In a robot joint, this part guides the leads along the axis and carries the output's angle back to an encoder. 600 a year. Distances run back from its front end.

- Front: held in a Ø16 bore of the output flange over the first 8.8 mm, with no play in rotation.
- It passes through a motor shaft with a 25 mm bore, turning at up to 3,200 rpm, and must not touch it.
- Encoder ring: 15 mm bore, 8 mm long, front face at 137 mm. Its M3 set screw bears at 142.5 mm and must not let the ring turn.
- Rear: a 15 x 21 x 4 ball bearing from 145.5 to 149.5 mm.
- Seven leads fill a Ø11.5 circle and twist 270° each way inside. Their plugs, 11.25 x 4.25 and 10.2 x 5.2 mm, are fed through first.
- The load is only the bearing's drag.

The plugs set the bore. The largest has a diagonal of 12.0 mm, so 12.5 mm lets it through, and the leads then have half a millimetre of room to twist.

Ring and bearing must run true to the front seat, so I turn the tube all over from 6061-T6 instead of using drawn tube as it comes. The main diameter is 16.04 mm, a 0.04 mm press in the flange's bore. That fit carries the angle without a key, since only bearing drag acts on it. The wall is 1.8 mm, and 4.5 mm of air remains to the spinning shaft.

At 137 mm the outside steps down to 14.99 mm, which leaves a 0.5 mm shoulder that sets the encoder ring's position. The same diameter runs on to the end as the bearing's seat.

The only milled feature is a flat 0.3 mm deep and 4 mm long under the set screw. The ring is keyed by it, so the screw need only be snug on a wall that is 0.95 mm thick there.

The part in CadQuery (millimetres):

```python
"""Large cable tube. It lies along z with its front end at z = 70, so what the brief puts at a distance d is at z = 70 - d."""

import cadquery as cq

LEAD_IN = 0.5
OUT = 75
SHIELD_BACK = -56
ENCODER_L = 8
SET_SCREW_Z = 5.5
MOTOR_RING = SHIELD_BACK - 2  # front face of the motor's encoder ring
OUTPUT_RING = MOTOR_RING - ENCODER_L - 1
TUBE_D, TUBE_BORE, TUBE_FIT, TUBE_FLAT, TUBE_SEAT = 16, 12.5, 0.04, (0.3, 4), -5
TUBE_BEARING = (15, 21, 4)
TUBE_SLIP = 0.01
TUBE_END = OUTPUT_RING - ENCODER_L - 0.5 - TUBE_BEARING[2]

seat, outer, front = (TUBE_BEARING[0] - TUBE_SLIP) / 2, (TUBE_D + TUBE_FIT) / 2, OUT + TUBE_SEAT

tube = (
    cq.Workplane("XY", origin=(0, 0, TUBE_END))
    .circle(seat)
    .extrude(OUTPUT_RING - TUBE_END)
    .faces(">Z")
    .workplane()
    .circle(outer)
    .extrude(front - OUTPUT_RING)
    .faces("<Z")
    .edges()
    .chamfer(0.3)
    .faces(">Z")
    .workplane()
    .hole(TUBE_BORE)
    .faces(">Z")
    .edges()
    .chamfer(LEAD_IN)
    .faces("<Z")
    .edges(cq.selectors.RadiusNthSelector(0))
    .chamfer(LEAD_IN)
)

# the encoder ring's set screw keys on this flat, and need only be snug
flat = (
    cq.Workplane("XY")
    .box(2, TUBE_D, TUBE_FLAT[1], centered=(False, True, True))
    .translate((TUBE_BEARING[0] / 2 - TUBE_FLAT[0], 0, OUTPUT_RING - SET_SCREW_Z))
)

result = tube.cut(flat)
```
